The visible upper housing of a household window robot weighing 1.1 kg. Datum: robot's centre on the glass, X lengthwise, Z away from the glass, mm.

1. Meets the chassis at Z 39: end radii 70.5 about X ±74, waist 125 wide. The chassis has a lip to Z 41, lying 1.3 to 2.3 inside the outline.
2. Fixed from below at (±106.4, ±52.3) and ±(36, -51.5), on seats at Z 45.
3. Clears a fan guard, 37.4 across at the centre, that rises to Z 75.6.
4. A top cover, about 194 x 68, sits at Z 75; its locating lip is 177.4 x 52.4. Four screw bosses, 4.9 across, hang from it at (±50, ±28.5) to Z 70.5; a button at X 60.5 and a sound duct at X -61 also reach down through the deck. A pocket in its underside at X 92.5, 5.5 across and 0.8 deep, clears the stub of the shell's gate.
5. Takes a finger recess, a separate insert, in each flank: mouth 89 long, Y 35.2 to 43.5, floor Z 58.5. Behind the mouth's upper edge it reaches in to Y 30.5. The user lifts the robot by these.
6. A 4 mm cord, already fitted, leaves at X -140, Z 54 in an 8.4 mm sleeve, whose tail fills the shell's notch from there down to the chassis.
7. Holds down a foam pad on the battery at (-80, 48), free top Z 57.
8. 60,000 a year.

ABS moulds to a good surface and takes paint, and the loads are small, so the wall is 2 mm.

The guard rises past the deck, and the button and the sound duct reach down through it, so the deck is cut open to 178 x 53 mm. Four notches in its edge, 5.2 mm wide, pass the cover's screw bosses with about 0.16 mm a side, so the bosses place the cover before its lip does. The cover's lip drops into that opening with 0.3 mm a side, and the cover hides the edge and the mould's gate.

Fingers pull on the upper edge of each recess. A thin cut edge would be sharp there, so a rib about 1.3 mm thick backs it from inside, down to Z 69.

The cord can't be threaded through, because it is already in place. Its notch, 9 mm wide, therefore runs open to the rim, and the shell comes down over the sleeve.

Six towers end at Z 45 and are cored for 2.9 mm screws. Inside the rim a step clears the chassis lip by 0.3 mm. Two ribs press the battery's pad down to Z 55.6, which holds the pack but still lets it swell.

The model, in CadQuery:

```python
"""Shell."""

import math
import cadquery as cq

PAD_X = 75
WALL = 2
SIDE_WALL = 2.3
DRAFT = 1
FINE_DRAFT = 0.6
RIB_ROOT = 0.5  # radius at the roots of thin ribs
PLAY = 0.3
LOBE_X, LOBE_R, WAIST = 74, 70.5, 62.5
BASE_Z = 22
SEAM_Z = 39
CREASE_Z = 47
SHOULDER_Z = 61
FOOT_Z = 63
COVER_Z = 75
EDGE_Z = 77
FLOOR_Z, DECK_Z = BASE_Z + WALL, COVER_Z - WALL
BAND_LEAN = 0.3
SHOULDER_X, SHOULDER_R = 78.5, 57.5
TERRACE_X, TERRACE_R, TERRACE_Z = 65, 32, 64  # where the shoulder's slope ends, inside the hump
HUMP_FOOT = (107, 40.5, 40.5, 40.5)  # half length, half width, corner radius, cheek radius
HUMP_TOP = (96, 33.5, 10, 70)
HUMP_TURNS = (62, 46)
CREASE_ROUND = 4
SHOULDER_ROUND = 1.2
FOOT_ROUND = 2.5
LIP_T, LIP_H, DECK_W, TOWER_Z = 1, 2, 7, 45
VENT_L, VENT_Y0, VENT_Y1, VENT_CORNER = 89, 35.2, 43.5, 3
VENT_FLOOR = 58.5
GRIP_Z, GRIP_T = 69, 1.4  # blunt edge that the fingers lift by, backed from inside
VENT_SCREW = (50, 28.5)
NOTCH_W, NOTCH_Z = 9, 53.5  # for the lead
SMALL, LARGE = (2.2, 6.5, 4.2, 1.8), (2.9, 9.5, 5.5, 2.4)
PILOT = {LARGE: 2.3}
BOSS = {SMALL: 4.8, LARGE: 6.2}
PACK = (52, 17, 29)
PACK_AT = (-70.5, 48)
PACK_PAD = (28, 12, 4)
PACK_PAD_X = -80


def polar(r, angle, centre=(0, 0)):
    return (centre[0] + r * math.cos(math.radians(angle)), centre[1] + r * math.sin(math.radians(angle)))


def both_ends(places):
    return [*places, *((-x, -y) for x, y in places)]


def four(x, y):
    return both_ends([(x, y), (x, -y)])


LOBE_SCREWS, WAIST_SCREWS = four(*polar(61, 59, (PAD_X, 0))), both_ends([(36, -51.5)])
SHELL_SCREWS = LOBE_SCREWS + WAIST_SCREWS


def lean(height, draft):
    return height * math.tan(math.radians(draft))


def placed(solid, places):
    """Copies of a solid at a list of (x, y)."""
    return cq.Workplane("XY").pushPoints(places).eachpoint(lambda loc: solid.moved(loc))


def half_turn(body):
    return body.rotate((0, 0, 0), (0, 0, 1), 180)


def pilot(screw, mouth, floor, lead=0.3):
    """A hole with a lead-in at its mouth."""
    r = PILOT[screw] / 2
    profile = [(0, mouth), (r + lead, mouth), (r, mouth + lead), (r - lean(floor - mouth, FINE_DRAFT), floor), (0, floor)]
    return cq.Workplane("XZ").polyline(profile).close().revolve(360, (0, 0, 0), (0, 1, 0)).val()


def oblong(x0, x1, y0, y1, corner=0):
    outline = cq.Wire.makePolygon([(x0, y0), (x1, y0), (x1, y1), (x0, y1)], close=True)
    return outline.fillet2D(corner, outline.Vertices()) if corner else outline


def arc(centre, r, start, end):
    return cq.Edge.makeThreePointArc(*(cq.Vector(*polar(r, a, centre)) for a in (start, (start + end) / 2, end)))


def line(start, end):
    return cq.Edge.makeLine(cq.Vector(*start), cq.Vector(*end))


def twice(half):
    """The outline made of half an outline and the same half turned about Z."""
    return cq.Wire.assembleEdges([*half, *(half_turn(e) for e in half)])


def ruled(*levels):
    return cq.Solid.makeLoft([plan.moved(cq.Location((0, 0, z))) for plan, z in levels], True)


def block(x0, x1, y0, y1, root, tip, draft, corner=0):
    """An oblong raised from the height root to the height tip, leaning in by the draft."""
    d = lean(abs(tip - root), draft)
    return ruled((oblong(x0, x1, y0, y1, corner), root),
                 (oblong(x0 + d, x1 - d, y0 + d, y1 - d, corner - d if corner else 0), tip))


def level(z):
    """Picks the edges that lie flat at one height."""
    return lambda e: all(abs(e.positionAt(t).z - z) < 1e-4 for t in (0, 0.3, 0.5, 1))


WAIST_R = (LOBE_X**2 + WAIST**2 - LOBE_R**2) / (2 * (LOBE_R - WAIST))
WAIST_TURN = math.degrees(math.atan2(LOBE_X, WAIST + WAIST_R))


def waisted(inset=0):
    r = LOBE_R - inset
    return twice([arc((LOBE_X, 0), r, -90, 90), arc((LOBE_X, 0), r, 90, 90 + WAIST_TURN),
                  arc((0, WAIST + WAIST_R), WAIST_R + inset, WAIST_TURN - 90, -WAIST_TURN - 90), arc((-LOBE_X, 0), r, 90 - WAIST_TURN, 90)])


def stadium(x, r):
    """Its sides are divided like those of the waisted outline, to loft from it."""
    stops = [x * f for f in (1, 0.82, -0.82, -1)]
    return twice([arc((x, 0), r, -90, 90), *(line((a, r), (b, r)) for a, b in zip(stops, stops[1:]))])


def oval(sizes, turns, inset=0):
    """Straight sides, and ends of a corner, a cheek and a tip arc that meet at the angles in turns."""
    half_l, half_w, corner, cheek = (size - inset for size in sizes)
    a, b = turns
    corner_y = half_w - corner
    cheek_y = corner_y + (corner - cheek) * math.sin(math.radians(a))
    tip = cheek + cheek_y / math.sin(math.radians(b))
    cheek_x = half_l - tip - (cheek - tip) * math.cos(math.radians(b))
    corner_x = cheek_x - (corner - cheek) * math.cos(math.radians(a))
    return twice([arc((corner_x, -corner_y), corner, -90, -a), arc((cheek_x, -cheek_y), cheek, -a, -b), arc((half_l - tip, 0), tip, -b, b),
                  arc((cheek_x, cheek_y), cheek, b, a), arc((corner_x, corner_y), corner, a, 90), line((corner_x, half_w), (-corner_x, half_w))])


def hump_at(z, inset=0):
    f = (z - FOOT_Z) / (EDGE_Z - FOOT_Z)
    return oval([a + f * (b - a) for a, b in zip(HUMP_FOOT, HUMP_TOP)], HUMP_TURNS, inset), z


def skin(inset=0):
    """The shell's solid form up to the top cover; with an inset, the room inside it."""
    form = cq.Workplane(obj=ruled(
        (waisted(1.1 * inset), SEAM_Z - inset), (waisted(BAND_LEAN + 1.1 * inset), CREASE_Z - inset / 4),
        (stadium(SHOULDER_X, SHOULDER_R - 0.65 * inset), SHOULDER_Z - inset), (stadium(TERRACE_X, TERRACE_R - inset), TERRACE_Z - inset))).clean()
    form = form.edges().filter(level(SHOULDER_Z - inset)).fillet(WALL / 2 if inset else SHOULDER_ROUND)
    form = form.edges().filter(level(CREASE_Z - inset / 4)).fillet(CREASE_ROUND - inset)
    form = form.union(ruled(hump_at(SHOULDER_Z - 3 - inset, 1.15 * inset), hump_at(COVER_Z - inset, 1.15 * inset)))
    if inset:
        return form.edges().filter(level(COVER_Z - inset)).fillet(WALL / 2)
    return form.edges().filter(lambda e: all(abs(e.positionAt(t).z - FOOT_Z) < 0.9 for t in (0, 0.5, 1))).fillet(FOOT_ROUND)


room = skin(WALL)
tower_h = TERRACE_Z - TOWER_Z
tower = cq.Solid.makeCone(BOSS[LARGE] / 2, BOSS[LARGE] / 2 + lean(tower_h, FINE_DRAFT), tower_h, cq.Vector(0, 0, TOWER_Z))
room = room.cut(placed(tower, SHELL_SCREWS))
for x in (PACK_PAD_X - 8, PACK_PAD_X + 8):  # ribs that press on the pack's pad
    room = room.cut(block(x - 0.5, x + 0.5, PACK_AT[1] - 5, PACK_AT[1] + 5, FLOOR_Z + PACK[2] + 0.65 * PACK_PAD[2], TERRACE_Z, -FINE_DRAFT))

shell = skin().cut(room)

# grip ribs, filleted into the face they stand on
grip_x, grip_y0, grip_y1 = VENT_L / 2 - 1, VENT_Y0 - GRIP_T, VENT_Y0 + 0.2
slab = cq.Workplane("XY", origin=(0, (grip_y0 + grip_y1) / 2, DECK_Z)).box(
    2 * grip_x + 4 * RIB_ROOT, grip_y1 - grip_y0 + 4 * RIB_ROOT, WALL, centered=(True, True, False))
grip = (
    slab.union(block(-grip_x, grip_x, grip_y0, grip_y1, DECK_Z, GRIP_Z, FINE_DRAFT))
    .edges(cq.selectors.BoxSelector((-grip_x - RIB_ROOT, grip_y0 - RIB_ROOT, DECK_Z - 0.01), (grip_x + RIB_ROOT, grip_y1 + RIB_ROOT, DECK_Z + 0.01)))
    .fillet(RIB_ROOT)
    .cut(slab)
)
shell = shell.union(grip).union(half_turn(grip))

lip_inset, lip_h = SIDE_WALL - LIP_T - PLAY, LIP_H + 0.2
shell = shell.cut(ruled((waisted(lip_inset), SEAM_Z), (waisted(lip_inset + lean(lip_h, DRAFT)), SEAM_Z + lip_h)))

for places, deep in ((LOBE_SCREWS, 9), (WAIST_SCREWS, 14.5)):  # cored up to the wall
    shell = shell.cut(placed(pilot(LARGE, TOWER_Z, TOWER_Z + deep), places))

# under the top cover
hatch_z, hatch_h = DECK_Z - 0.5, COVER_Z + 1 - (DECK_Z - 0.5)
hatch_plan = hump_at(EDGE_Z, DECK_W)[0].moved(cq.Location((0, 0, hatch_z)))
hatch = (
    cq.Workplane("XY", origin=(0, 0, hatch_z))
    .pushPoints([(x, y - math.copysign(3, y)) for x, y in four(*VENT_SCREW)])
    .slot2D(6 + BOSS[SMALL] + 0.4, BOSS[SMALL] + 0.4, 90)
    .extrude(hatch_h)
    .union(cq.Solid.extrudeLinear(hatch_plan, [], cq.Vector(0, 0, hatch_h)))
)
shell = shell.cut(hatch)

vent = block(-VENT_L / 2, VENT_L / 2, VENT_Y0, VENT_Y1, VENT_FLOOR, COVER_Z - 0.2, -FINE_DRAFT, VENT_CORNER)
shell = shell.cut(vent).cut(half_turn(vent))

# Open to the rim, so that the shell goes on and comes off over the cord.
notch_r = NOTCH_W / 2
lead_notch = (
    cq.Workplane("YZ", origin=(-LOBE_X - LOBE_R - 2, 0, 0))
    .moveTo(-notch_r - PLAY, SEAM_Z - 1)
    .lineTo(notch_r + PLAY, SEAM_Z - 1)
    .lineTo(notch_r, NOTCH_Z)
    .threePointArc((0, NOTCH_Z + notch_r), (-notch_r, NOTCH_Z))
    .close()
    .extrude(14)
)
shell = shell.cut(lead_notch)

result = shell
```
